A mains circuit board sits in an earthed steel tray, and the two must be kept apart below and at both sides. Datum: x back from the front panel, y from the right side, z from the underside.

Tray inside: floor z 1, walls y 1 and 84.3, rear end x 186. Two cover screws come through the left wall to y 82.3, at x 60 and 165, z 33. A latch spring lies inside the right wall; its rivets reach y 2.3, and when pressed it bends in to y 3.4 at most beside the liner's front end. Board: x 28 to 186.5, y 4.5 to 81, underside z 5; live screw heads hang down to z 2.6. It rests on six posts 4.2 mm across at (34,35), (34,74), (100.5,76.5), (88,17), (176,27), (176,74). Wire clips under the right wall's tabs reach down to z 31.8. The cover's own insulating film lies at z 38.3.

Parts carry up to 390 V, but behind x 150 the board has only the low-voltage output, which needs no film; the safety standard wants at least 0.4 mm of solid insulation, flame-retardant. Cooling air comes in at the rear and must not escape under the board. The piece goes in before the board. 60,000 a year.

One folded sheet covers floor and sides without a seam. I take polypropylene film, V0, 0.5 mm thick; it folds without cracking. Film of just the 0.4 mm that the standard asks leaves nothing to spare: it can come a tenth thinner than its nominal size, which is 0.36 mm, 0.04 mm too little. The 0.5 mm film still has 0.45 mm at its thinnest. A steel-rule die cuts it, and the sides are folded warm over a form.

It runs from x 27, just ahead of the board, to 181. The right side stops at z 30, below the wire clips. The left side goes up to z 38.2, 0.1 mm under the cover's film, so the closed cover keeps the liner from rising. The sides stand close to the board's edges, with 0.4 to 0.5 mm of play. Outside, the right one clears the pressed latch spring by 0.1 mm, and the left one clears the cover screws by 0.4 mm.

At the rear a flap, y 8 to 78, turns up to z 4.8, just under the board. It shuts most of the slot there and sends the air over the components.

Six holes of 4.8 mm drop over the posts. They locate the liner, and the board then traps it, so it needs no adhesive.

CAD program (CadQuery, mm):

```python
"""Liner. Under the board and up both sides; the far side reaches the cover, which keeps it down. The rear flap turns the air over the board."""

import cadquery as cq

HEIGHT = 40
T, R = 1, 1  # sheet, inside radius of its bends
ROOF = HEIGHT - T  # underside of the cover
RECESS = 0.3
BOARD_Y = (4.5, 81)
BOARD_Z = 5
STANDOFFS = [(34, 35), (34, 74), (100.5, 76.5), (88, 17), (176, 27), (176, 74)]
LINER_T, LINER_X, LINER_TOP, FLAP_Y = 0.5, (27, 181), 30, (8, 78)  # film a tenth thinner still has 0.45
COVER_FILM_T = 0.4  # the cover's own film


def block(x, y, z):
    """Box between the two limits on each axis."""
    return cq.Workplane("XY", origin=(x[0], y[0], z[0])).box(
        x[1] - x[0], y[1] - y[0], z[1] - z[0], centered=False
    )


near, far, floor = BOARD_Y[0] - 0.75, BOARD_Y[1] + 0.65, T + LINER_T / 2
half = LINER_T / 2
far_top = ROOF - RECESS - COVER_FILM_T - 0.1

# floor and both sides
inside = (
    block(LINER_X, (near + half, far - half), (floor + half, HEIGHT))
    .edges("|X and <Z")
    .fillet(R)
)
liner = (
    block(LINER_X, (near - half, far + half), (floor - half, far_top))
    .edges("|X and <Z")
    .fillet(R + LINER_T)
    .cut(inside)
    .cut(block(LINER_X, (near - half, near + half), (LINER_TOP, HEIGHT)))
)

# rear flap
flap_x = LINER_X[1] + 2
flap_inside = (
    block((LINER_X[1], flap_x - half), FLAP_Y, (floor + half, HEIGHT))
    .edges("|Y and >X and <Z")
    .fillet(R)
)
flap = (
    block((LINER_X[1], flap_x + half), FLAP_Y, (floor - half, BOARD_Z - 0.2))
    .edges("|Y and >X and <Z")
    .fillet(R + LINER_T)
    .cut(flap_inside)
)

# holes for the standoffs
holes = cq.Workplane("XY").pushPoints(STANDOFFS).circle(4.8 / 2).extrude(2 * T)

result = liner.union(flap).cut(holes)
```
